In a tabletop etching press, this idle roller presses a felt blanket, damp paper and a plate up to 127 mm wide onto the bed, with 2.4 kN in normal use and 5 kN at worst. It turns on two 6004 bearings (20 x 42 x 12 mm) whose inner faces lie 61.5 mm each side of its middle, on a fixed axle 24 mm thick between them, and only its hold on their outer rings keeps it in place endwise. Blocks stand 78.5 mm each side of the middle, a fixed bar lies 61.8 mm above the bed, and at least 8.5 mm must open beneath the roller when it is raised against that bar; 500 are needed a year.

Damp felt rolls over this surface all day, so it is stainless 304, ground and polished. Thick tube saves weight: the roller comes to about 1.1 kg, against 2.6 kg for a solid bar.

The diameter of 52 mm leaves 9.8 mm of opening and 5 mm of wall round the bearings. The length of 155 mm keeps 1 mm clear of each block. Under 2.4 kN the tube bends only about 0.002 mm.

The outer rings turn with the roller and also hold it endwise, so their seats are bored for a press fit: 41.967 to 41.992 mm, tolerance N7. Each seat is 12 mm long and ends at a 2 mm shoulder, where the bore narrows to 38 mm. That bore clears the axle by 7 mm all round. A recess 45 mm across and 4 mm deep lies outside each bearing.

The model, in CadQuery:

```python
"""Top roller."""

import cadquery as cq

GAP = 157  # between the side plates
LEAD_IN = 0.7
TOP_BEARING = (20, 42, 12, 27)  # 6004, static rating 5 kN
TOP_SEAT_D = TOP_BEARING[1] - 0.02
BARREL_L = GAP - 2
TOP_D, TOP_L = 52, BARREL_L
TOP_BORE = 38
RECESS_D, RECESS_L = 45, 4
TOP_SEAT_L = RECESS_L + TOP_BEARING[2]


roller = (
    cq.Workplane("XY")
    .cylinder(TOP_L, TOP_D / 2)
    .faces("|Z")
    .edges()
    .chamfer(LEAD_IN)
    .faces(">Z")
    .workplane()
    .hole(TOP_BORE)
)
for end in (">Z", "<Z"):
    roller = (
        roller.faces(end)
        .workplane(origin=(0, 0, 0))
        .cboreHole(TOP_SEAT_D, RECESS_D, RECESS_L, depth=TOP_SEAT_L)
    )

result = roller
```
